One of two exchangeable gears that set the hob speed of a gear hobbing machine. The setter swaps them by hand.
- It has 36 teeth and meshes with a 54-tooth spur gear of module 3, 20 degrees, on a shaft 135 mm away.
- Datum: a shoulder ring of 40 mm diameter on the shaft. A fixed flange of 130 mm surrounds it, flush with its face.
- The mate's teeth lie between 1.5 and 25.5 mm from the datum.
- Either gear may go on either shaft. Both shafts are 28 mm, 36 mm long from the datum, with a key 8 x 7 x 32 and a 36 mm washer drawn onto the end.
- Worst load: 56 N m at 680 rpm, about double at starting.
- An oil jet wets the teeth.
- 60 a year.

This gear carries the machine's whole power, so the key matters as much as the teeth. At the pitch circle the load is 56 / 0.054 = 1,040 N. On a 24 mm face that bends the teeth with about 1,040 / (24 x 3 x 0.38) = 38 MPa. C45 is ample, with the teeth induction-hardened against wear.

The teeth need only 24 mm, but a hub that short would leave part of the key bare. I carry the hub on to 37 mm at 50 mm diameter, which covers the key and leaves 7.7 mm of steel over the keyway. It also stands 1 mm past the shaft's end, so the washer clamps it.

On the other side a 40 mm nose, 1.5 mm high, bears on the shoulder ring and holds the teeth clear of the fixed flange.

The blank is turned from a slice of bar, broached and hobbed. The bore is ground after hardening, so that it slides on by hand and still runs true.

The model, in FreeCAD:

```python
"""Speed gear 36."""

import math

import FreeCAD as App
import Part
from FreeCAD import Vector

BACKLASH = 0.04  # taken off each tooth, in modules
LEAD_IN = 0.5
SEAT = 28
HUB = 37
KEY_W = 8
KEYWAY_DEEP = 3.3
MODULE, TEETH, FACE = 3, 36, 24
SPEED_NOSE = 1.5
EDGE = 0.5


def round_bore(height, d):
    """A bore on z with a lead-in at each end."""
    r = d / 2
    return [
        Part.makeCylinder(r, height),
        Part.makeCone(r + LEAD_IN, r, LEAD_IN),
        Part.makeCone(r, r + LEAD_IN, LEAD_IN, Vector(0, 0, height - LEAD_IN)),
    ]


def flank(module, teeth, backlash=BACKLASH):
    """Radius and half tooth angle at root, start, middle and tip of a 20 degree involute flank."""
    r, pressure = module * teeth / 2, math.radians(20)
    base, root, tip = r * math.cos(pressure), r - 1.25 * module, r + module

    def half(radius):
        roll = math.acos(min(base / radius, 1))
        return (math.pi / 2 - backlash) / teeth + math.tan(pressure) - pressure - math.tan(roll) + roll

    start = max(base, root)
    return [(radius, half(radius)) for radius in (root, start, 0.6 * start + 0.4 * tip, tip)]


def toothed(module, teeth, z):
    """The section of a spur gear, with a tooth on +x."""
    root, start, middle, tip = flank(module, teeth)
    step, edges = 2 * math.pi / teeth, []

    def point(k, side, spot):
        angle = k * step + side * spot[1]
        return Vector(spot[0] * math.cos(angle), spot[0] * math.sin(angle), z)

    for k in range(teeth):
        edges += [
            Part.makeLine(point(k, -1, root), point(k, -1, start)),
            Part.Arc(point(k, -1, start), point(k, -1, middle), point(k, -1, tip)).toShape(),
            Part.makeLine(point(k, -1, tip), point(k, 1, tip)),
            Part.Arc(point(k, 1, tip), point(k, 1, middle), point(k, 1, start)).toShape(),
            Part.makeLine(point(k, 1, start), point(k, 1, root)),
            Part.makeLine(point(k, 1, root), point((k + 1) % teeth, -1, root)),
        ]
    return Part.Face(Part.Wire(edges))


def speed_gear():
    """It carries the whole drive, so its hub takes the key's whole length."""
    gear = toothed(MODULE, TEETH, SPEED_NOSE).extrude(Vector(0, 0, FACE))

    # the turned hub, with broken ends
    shoulder = SPEED_NOSE + 1
    nose = Part.makeCylinder(40 / 2, shoulder)
    nose = nose.makeChamfer(EDGE, [e for e in nose.Edges if e.CenterOfMass.z < 0.01])
    hub = Part.makeCylinder(50 / 2, HUB - shoulder, Vector(0, 0, shoulder))
    hub = hub.makeChamfer(EDGE, [e for e in hub.Edges if e.CenterOfMass.z > HUB - 0.01])
    gear = gear.multiFuse([nose, hub]).removeSplitter()

    # the keyed bore
    for tool in round_bore(HUB, SEAT):
        gear = gear.cut(tool)
    keyway = Part.makeBox(SEAT / 2 + KEYWAY_DEEP, KEY_W, HUB, Vector(0, -KEY_W / 2, 0))
    return gear.cut(keyway).removeSplitter()


result = speed_gear()
Part.show(result)
```
